A toy robot's dark visor swings over its head by hand. Lit eyes must show through it when it is down. Sizes are from the ear axis and the head's middle.

- Head: a crest 7.3 mm wide has a radius of 23.4. The chin stands 21.8 ahead, from 3.6 to 11.9 below the axis, and 5.3 to each side.
- Eyes: green lamps 6.5 to each side, 4.5 above the axis.
- Ears: bosses 16 across end 20.9 from the middle. ABS caps with 9 mm square keys, corners R2.5, enter from outside and carry the visor. They are cemented to it. Each takes a rubber friction ring, 8 across, in through the visor's hole.
- Lower stops: ribs 15 to 20.5 from the middle, their tops 3.5 below the axis at 14.3 ahead.
- Rear stop: a shelf 20.6 below the axis, behind the head.
- Travel: at least 130°, against 10 to 30 mN m of friction.
- Nothing may pass a radius of 26.
- Drops onto hard floors; 100,000 a year.

If the shield is a surface of revolution about the ear axis, its clearance is the same at every angle. Its outer radius is 25.9 mm in the middle and its wall there 1.6 mm, which leaves 0.9 mm over the crest.

It covers 98°, from 14° below level to 84° above. The lower edge lands on the head's ribs. Folded back, the upper edge meets the shelf after 149°. In the middle the lower edge arches up to about level, above the chin.

Smoke-tinted polycarbonate looks dark, passes the eyes' light and survives drops. The sides are about 1.25 mm thick, so the middle reads as a raised panel.

Each side ends in a ring 18.5 mm across and 2.6 mm thick, 0.8 mm clear of the ear boss. A square hole turns with the cap's key, so the joint does not rely on cement alone for torque. The rings face sideways, so the injection mould needs a slide at each ear.

The part in FreeCAD (millimetres):

```python
"""Visor. Z points to the middle of the shield."""

import math
import FreeCAD as App
import Part
from FreeCAD import Vector

FAR = 45  # beyond any skin
EAR_KEY = 9
VISOR = [(0, 25.9), (8, 25), (14.3, 22.1), (20.1, 15.7), (23.2, 7)]  # half width, radius
VISOR_T, VISOR_FROM, VISOR_TO, VISOR_PANEL_X = 1.4, -14, 84, 14.5
VISOR_HALF = (VISOR_TO - VISOR_FROM) / 2
VISOR_ARCH_Y, VISOR_ARCH_D = -45, 60.5
VISOR_RING_D, VISOR_RING_X, VISOR_RING_T = 18.5, 21.7, 2.6


def flipped(points):
    return [(-p[0], *p[1:]) for p in points]


def visor_sweep(inset):
    """The visor's surface, all round the ear axis."""
    spots = flipped(VISOR[:0:-1]) + VISOR
    points = []
    for k, (x, r) in enumerate(spots):
        a, b = spots[max(k - 1, 0)], spots[min(k + 1, len(spots) - 1)]
        dx, dr = b[0] - a[0], b[1] - a[1]
        length = math.hypot(dx, dr)
        points.append(Vector(x + inset * dr / length, 0, -(r - inset * dx / length)))
    curve = Part.BSplineCurve()
    curve.interpolate(points)
    ends = Part.makePolygon([points[-1], Vector(points[-1].x, 0, 0), Vector(points[0].x, 0, 0), points[0]])
    face = Part.Face(Part.Wire([curve.toShape()] + ends.Edges))
    # Turning toward the face's normal keeps the solid's skin facing outward
    return face.revolve(Vector(0, 0, 0), Vector(face.normalAt(0, 0).y, 0, 0), 360)


def visor_sector():
    rise = FAR / math.tan(math.radians(VISOR_HALF))
    corners = [(0, 0), (-FAR, rise), (-FAR, FAR), (FAR, FAR), (FAR, rise), (0, 0)]
    wire = Part.makePolygon([Vector(-FAR, y, z) for y, z in corners])
    return Part.Face(wire).extrude(Vector(2 * FAR, 0, 0))


def past_ear():
    """What lies past the ear's drafted wall."""
    box = Part.makeBox(100, 200, 120, Vector(0, -100, -60))
    box.rotate(Vector(0, 0, 0), Vector(0, 1, 0), -0.6)
    box.translate(Vector(VISOR_RING_X, 0, 0))
    return box


def ear_key():
    """A square, wide enough to pass the friction ring"""
    half = EAR_KEY / 2
    key = Part.makeBox(2 * FAR, EAR_KEY, EAR_KEY, Vector(-FAR, -half, -half))
    return key.makeFillet(2.5, [e for e in key.Edges if e.BoundBox.XLength > FAR])


panel = Part.makeBox(2 * VISOR_PANEL_X, 2 * FAR, 2 * FAR, Vector(-VISOR_PANEL_X, -FAR, -FAR))
visor = visor_sweep(0.35).fuse(visor_sweep(0).common(panel))
visor = visor.cut(visor_sweep(VISOR_T + 0.2))
visor = visor.common(visor_sector())
# The lower edge arches over the chin
visor = visor.cut(Part.makeCylinder(VISOR_ARCH_D / 2, FAR, Vector(0, VISOR_ARCH_Y, 0)))

x0, x1 = VISOR_RING_X, VISOR_RING_X + VISOR_RING_T
ring = Part.makeCylinder(VISOR_RING_D / 2, x1 - x0 + 1, Vector(x1, 0, 0), Vector(-1, 0, 0))
rim = [e for e in ring.Edges if e.BoundBox.XLength < 0.01 and abs(e.CenterOfMass.x - x1) < 0.01]
ear = ring.makeFillet(0.8, rim).common(past_ear())
for a in (0, 180):
    visor = visor.fuse(ear.rotated(Vector(0, 0, 0), Vector(0, 0, 1), a))
visor = visor.cut(ear_key())

result = visor.removeSplitter()
Part.show(result)
```
